- Hangs a steel drop weight from a release hook in a buoy; 8 kg together. When the hook swings away, both must fall freely.
- Datum: the top of the hook's toe, and this part's own axis. The toe is 6 mm thick at its root. It reaches in from one side to 3.5 mm from the axis, with 7 mm of free height above it.
- A guide pipe, 21.2 mm inside, surrounds the part from 10 to 119 mm below the datum.
- On deck a 10 mm safety pin crosses at 47 mm, its centre 10.5 mm beside the axis. It must carry the weight if the hook opens.
- The weight's 15 mm thick sole lies from 247 to 262 mm down, with a 13 mm hole and a 21 mm bore above. It is fastened from below by an M12 lock nut.
- Handling shock 3 g. A year in sea water; forty a year.

Every feature but the key socket is round, so the rod is turned from 20 mm 316 bar, which slides in the guide pipe with 0.6 mm all round.

The head is 19.6 mm wide and 6 mm high, under the 7 mm limit, with a chamfered top. Below it a 6 mm neck, 8 mm long, lets the toe reach in. The toe carries the head on one side only, so bending governs. At 3 g, 235 N about 6.6 mm off the axis gives 73 MPa in the neck, plus 8 MPa of tension.

A waist, 10 mm in diameter and 13 mm long, receives the safety pin with 0.5 mm beside it. The full rod above overlaps the pin by 4.5 mm, so it can't pass. With 1.5 mm free above the pin, the load stays on the hook until the hook opens.

The shoulder at 247 mm sits on the weight's sole, and a 36 mm M12 stud passes through to the nut. A 6 mm hexagon socket in its end holds the rod while the nut is tightened.

CAD program (build123d, mm):

```python
"""Weight rod. z = 0 is the underside of the head, which hangs on the hook's toe."""

import math
from build123d import *

def sin(degrees):
    return math.sin(math.radians(degrees))


def cos(degrees):
    return math.cos(math.radians(degrees))


def circle_of(count, pitch_circle, first=0, centre=(0, 0)):
    angles = [first + 360 * k / count for k in range(count)]
    return [(centre[0] + pitch_circle / 2 * cos(a), centre[1] + pitch_circle / 2 * sin(a)) for a in angles]


HULL_R = 375
KEEL = 100
KEEL_Z = -130
KEEL_TOP, KEEL_BOTTOM = KEEL_Z + KEEL / 2, KEEL_Z - KEEL / 2
PAD_T = 2
FLOOR_T = 8
FLOOR_Z = KEEL_TOP + PAD_T + FLOOR_T
HOOK_H = 28
TOE_DROP = 19
WEIGHT_H = 133
WEIGHT_Z = KEEL_BOTTOM - 10
WEIGHT_SOLE = 15
ROD_D = 20
ROD_NECK = (6, 8)
ROD_HEAD = (19.6, 6)
ROD_STUD = (12, 36)
ROD_KEY = (6, 6)  # hexagon socket in the stud, which holds the rod against its nut
ROD_CATCH = FLOOR_Z + HOOK_H - TOE_DROP + 0.15
SAFETY_Z = -108
SAFETY_WAIST = (10, 13)
STANDING = (Align.CENTER, Align.CENTER, Align.MIN)
CENTRE = [(0, 0)]


def rod(d, z0, z1, at=CENTRE, mode=Mode.ADD):
    with Locations(*[(x, y, min(z0, z1)) for x, y in at]):
        Cylinder(d / 2, abs(z1 - z0), align=STANDING, mode=mode)


def hollow(d, z0, z1, at=CENTRE):
    rod(d, z0, z1, at, Mode.SUBTRACT)


def neck(d, z0, z1):
    """Turns the part down to d between two heights."""
    band = Solid.make_cylinder(HULL_R, abs(z1 - z0), Plane.XY.offset(min(z0, z1)))
    add(band - Solid.make_cylinder(d / 2, abs(z1 - z0), Plane.XY.offset(min(z0, z1))), mode=Mode.SUBTRACT)


def rims(part, *circles):
    """The round edges about z of the given (diameter, height)."""
    rounds = part.edges().filter_by(GeomType.CIRCLE)
    return [e for e in rounds for d, z in circles if abs(2 * e.radius - d) < 1e-3 and (e.arc_center - Vector(0, 0, z)).length < 1e-3]


ROD_L = ROD_CATCH - WEIGHT_Z + WEIGHT_H - WEIGHT_SOLE
ROD_END = -ROD_L - ROD_STUD[1]
WAIST_Z = SAFETY_Z - SAFETY_WAIST[1] / 2 - ROD_CATCH


def key_socket(flats, z0, z1):
    add(Solid.extrude(Face(Wire.make_polygon([(x, y, z0) for x, y in circle_of(6, flats / cos(30))])), (0, 0, z1 - z0)), mode=Mode.SUBTRACT)


with BuildPart() as part:
    rod(ROD_D, -ROD_L, 0)
    rod(ROD_HEAD[0], 0, ROD_HEAD[1])
    neck(ROD_NECK[0], -ROD_NECK[1], 0)
    neck(SAFETY_WAIST[0], WAIST_Z, WAIST_Z + SAFETY_WAIST[1])
    rod(ROD_STUD[0], ROD_END, -ROD_L)
    chamfer(rims(part, ROD_HEAD), ROD_HEAD[1] / 2)
    chamfer(rims(part, (ROD_STUD[0], ROD_END), (ROD_D, -ROD_L)), 1.2)
    neck(ROD_STUD[0] - 2.6, -ROD_L - 2.6, -ROD_L)
    key_socket(ROD_KEY[0], ROD_END, ROD_END + ROD_KEY[1])
    hollow(ROD_KEY[0], ROD_END, ROD_END + ROD_KEY[1] + 2)  # room for the chips

result = part.part
```
